The foot joins the welded steel pedestal of a take-out robot to the fixed platen of a moulding press. Taking the middle of the platen's pattern as datum, there are four M16 threads at ±145 mm lengthwise and ±80 mm across, and two 10 mm dowels at 0 and ±80 mm. On top stand two upright 10 mm steel plates, 350 mm long and centred, with their outer faces 116 mm apart; two 10 mm cross plates join them at ±149 mm. The robot weighs 220 kg, and with its carriage at the far end and braking hard it tips the foot lengthwise with up to 2 kN m; its arm, reaching out sideways and braking hard, adds up to 0.9 kN m crosswise. It must sit flat, and return to the same place each time it is refitted. The air is warm and oily. 300 are needed a year.

Together the tipping moments put 2,000 / 0.29 / 2 + 900 / 0.16 / 2 = 6.3 kN on the worst bolt. The bolts stand 22 mm outside the uprights, so the plate bends there: 138 N m on a strip 60 mm wide and 19.5 mm thick is 36 MPa. So S235, which welds well to the steel uprights, is strong enough, and the thickness serves stiffness.

The blank is laser cut from 20 mm plate. Welding pulls it out of flat, so 0.5 mm is ground off afterwards, and only then are the holes made. The M16 holes are 17.5 mm, loose enough to drop on easily; the two reamed 10 mm holes give the position.

A length of 350 mm carries the uprights from end to end. A width of 200 mm leaves 20 mm of plate outside each bolt's centre.

CAD program (build123d, mm):

```python
"""Foot."""

from build123d import *

X, Y, Z = Vector(1, 0, 0), Vector(0, 1, 0), Vector(0, 0, 1)
CUT = Mode.SUBTRACT
FOOT_L, FOOT_W, FOOT_T = 350, 200, 19.5
FOOT_BOLTS, FOOT_BOLT_D, FOOT_DOWEL_D = (290, 160), 17.5, 10  # M16 bolts into the platen


def grid(dx, dy, z=0, x=0, y=0):
    """Places on the corners of a rectangle; two if a side is 0."""
    return [Pos(x + i, y + j, z) for i in sorted({-dx / 2, dx / 2}) for j in sorted({-dy / 2, dy / 2})]


def outline(*corners):
    """A face through corners (x, y) or (x, y, radius)."""
    face = Face(Wire.make_polygon([c[:2] for c in corners]))
    for x, y, r in (c for c in corners if len(c) == 3):
        face = face.fillet_2d(r, [face.vertices().sort_by_distance((x, y, 0))[0]])
    return face if face.normal_at().Z > 0 else -face


def oblong(x0, x1, y0, y1, r=0):
    return outline(*[(x, y, r) if r else (x, y) for x, y in ((x0, y0), (x1, y0), (x1, y1), (x0, y1))])


def pad(faces, along, start, end, mode=Mode.ADD):
    """Extrudes sketches from start to end along X (drawn in y, z), Y (in x, z) or Z (in x, y)."""
    plane = Plane.YZ if along == X else Plane.XZ if along == Y else Plane.XY
    faces = faces if isinstance(faces, list) else [faces]
    extrude([f.moved(Pos(along * start) * plane.location) for f in faces], amount=end - start, dir=along, mode=mode)


def peg(d, z0, z1, places=(Pos(),), mode=Mode.ADD):
    with Locations(*[p * Pos(0, 0, (z0 + z1) / 2) for p in places]):
        Cylinder(d / 2, z1 - z0, mode=mode)


def bore(d, z0, z1, places=(Pos(),)):
    peg(d, z0, z1, places, CUT)


with BuildPart() as foot:
    pad(oblong(-FOOT_L / 2, FOOT_L / 2, -FOOT_W / 2, FOOT_W / 2, 3), Z, 0, FOOT_T)
    bore(FOOT_BOLT_D, 0, FOOT_T, grid(*FOOT_BOLTS))
    bore(FOOT_DOWEL_D, 0, FOOT_T, grid(0, FOOT_BOLTS[1]))

result = foot.part
```
